A hollow motor turns a robot's tool through a hollow gear. Design its rotor shaft; a 20 mm tool shaft passes through without touching. Heights are from the motor's seating face.

- Bearings, bore 25, width 7: from -6 to 1 and from 48 to 55.
- Magnet sleeve, bore 28, from 9 to 39, slid on from below and bonded, with a 3 mm key over its lower 26 mm.
- Resolver ring, bore 25, from 64.3 to 71.3, bonded, with a 3 mm key. It stands on a spacer on the upper bearing. Both keys must lie in line.
- Gear cam, bore 25, from -29 up to the lower bearing, bonded; M4 set screw at -25.
- A lip seal runs at about -37.5 and is pushed on from below. Its lip must not be cut, and its track must not be scratched when bearing and cam are fitted.
- Up to 8,500 rpm and 1.6 N m.
- The stator's bore is 38 mm.
- 1,000 a year.

Torque is no issue: 1.6 N m on a 25 by 21 mm tube gives 1 N/mm². Fits and order of assembly shape this part. It is turned from C45, 116 mm long, with a 21 mm bore that clears the tool shaft by 0.5 mm.

The body is 28 mm across, and its ends stop both bearings at 1 and 48. A 30 mm collar above 39 stops the magnet sleeve.

The seal's track is 24 mm, smaller than the bearing's bore, so bearing and cam pass over it untouched. A taper from 22 mm over 3 mm opens the lip gently. The track is hardened, then ground in one holding with both journals.

Both keyways are 3 mm wide and milled in line. The lower one's floor lies 12.8 mm from the axis, just outside the bearing's journal, so the cutter leaves that alone. A flat at -25 takes the set screw.

The part in FreeCAD (millimetres):

```python
"""Roll rotor shaft."""

import FreeCAD as App
import Part
from FreeCAD import Vector

LEAD_IN = 0.3
PROUD = 0.3  # a ring stands out of its seat, so that its retainer clamps it
GEAR_SEAT = 2
ROLL_SET_Z = 15
MOTOR_BEARING_BORE = 25
OUTER_FLOOR = 13
MOTOR_SEAT_Z = OUTER_FLOOR - 1  # the motor's seating face, above the underside of the robot's link; the shaft's z = 0 lies on it
ROLL_H = 49
WASHER_H = 1
MAGNET_Z = 9
MAGNET_H = 30
BELL_H = 24
RING_RESOLVER_H = 10
QUILL_D, QUILL_BORE, QUILL_BOTTOM, QUILL_SHOULDER, QUILL_TOP, QUILL_FLAT, QUILL_FLAT_W = 28, 21, -44, 48, 72, 12, 8
TRACK_D, TRACK_TOP, TRACK_LEAD_D, TRACK_LEAD_L = 24, -32, 22, 3  # the seal's track lies under the bearing's bore, behind an 18 degree lead-in
MAGNET_STOP_D = 30
MAGNET_STOP_H = 5
JOURNAL_D = MOTOR_BEARING_BORE + 0.01  # m5
INDEX_W = 3
MAGNET_KEYWAY_R = 12.8
RESOLVER_KEYWAY_R = 11.7
MAGNET_KEY_L = 26
RESOLVER_SEAT_Z = BELL_H - RING_RESOLVER_H + PROUD
QUILL_KEYWAYS = [(MAGNET_KEYWAY_R, WASHER_H - 1, MAGNET_Z + MAGNET_KEY_L), (RESOLVER_KEYWAY_R, ROLL_H + RESOLVER_SEAT_Z, QUILL_TOP + 1)]  # floor, and centres of the ends
QUILL_FLAT_Z = GEAR_SEAT - MOTOR_SEAT_Z - ROLL_SET_Z


def half_section(profile):
    """The face to revolve, from (diameter, z) corners."""
    points = [Vector(d / 2, 0, z) for d, z in profile]
    return Part.Face(Part.makePolygon(points + points[:1]))


def keyway(floor, z0, z1):
    """A round-ended slot along z, cut outwards from y = floor."""
    r = INDEX_W / 2
    a, b = Vector(r, floor, z0), Vector(r, floor, z1)
    c, d = Vector(-r, floor, z1), Vector(-r, floor, z0)
    wire = Part.Wire([
        Part.LineSegment(a, b).toShape(),
        Part.Arc(b, Vector(0, floor, z1 + r), c).toShape(),
        Part.LineSegment(c, d).toShape(),
        Part.Arc(d, Vector(0, floor, z0 - r), a).toShape(),
    ])
    return Part.Face(wire).extrude(Vector(0, INDEX_W, 0))


STOP_Z = MAGNET_Z + MAGNET_H
STOP_TOP = STOP_Z + MAGNET_STOP_H
ROLL_QUILL = [
    (TRACK_LEAD_D, QUILL_BOTTOM),
    (TRACK_D, QUILL_BOTTOM + TRACK_LEAD_L),
    (TRACK_D, TRACK_TOP),
    (JOURNAL_D, TRACK_TOP + TRACK_LEAD_L / 2),
    (JOURNAL_D, WASHER_H),
    (QUILL_D - 2 * LEAD_IN, WASHER_H),
    (QUILL_D, WASHER_H + LEAD_IN),
    (QUILL_D, STOP_Z),
    (MAGNET_STOP_D - 2 * LEAD_IN, STOP_Z),
    (MAGNET_STOP_D, STOP_Z + LEAD_IN),
    (MAGNET_STOP_D, STOP_TOP - LEAD_IN),
    (MAGNET_STOP_D - 2 * LEAD_IN, STOP_TOP),
    (QUILL_D, STOP_TOP),
    (QUILL_D, QUILL_SHOULDER - LEAD_IN),
    (QUILL_D - 2 * LEAD_IN, QUILL_SHOULDER),
    (JOURNAL_D, QUILL_SHOULDER),
    (JOURNAL_D, QUILL_TOP - LEAD_IN),
    (JOURNAL_D - 2 * LEAD_IN, QUILL_TOP),
    (QUILL_BORE, QUILL_TOP),
    (QUILL_BORE, QUILL_BOTTOM),
]

part = half_section(ROLL_QUILL).revolve(Vector(0, 0, 0), Vector(0, 0, 1), 360)
part = part.cut(Part.makeBox(QUILL_D, QUILL_D - QUILL_FLAT, QUILL_FLAT_W,
                             Vector(-QUILL_D / 2, QUILL_FLAT, QUILL_FLAT_Z - QUILL_FLAT_W / 2)))
for floor, z0, z1 in QUILL_KEYWAYS:
    part = part.cut(keyway(floor, z0, z1))

result = part
Part.show(result)
```
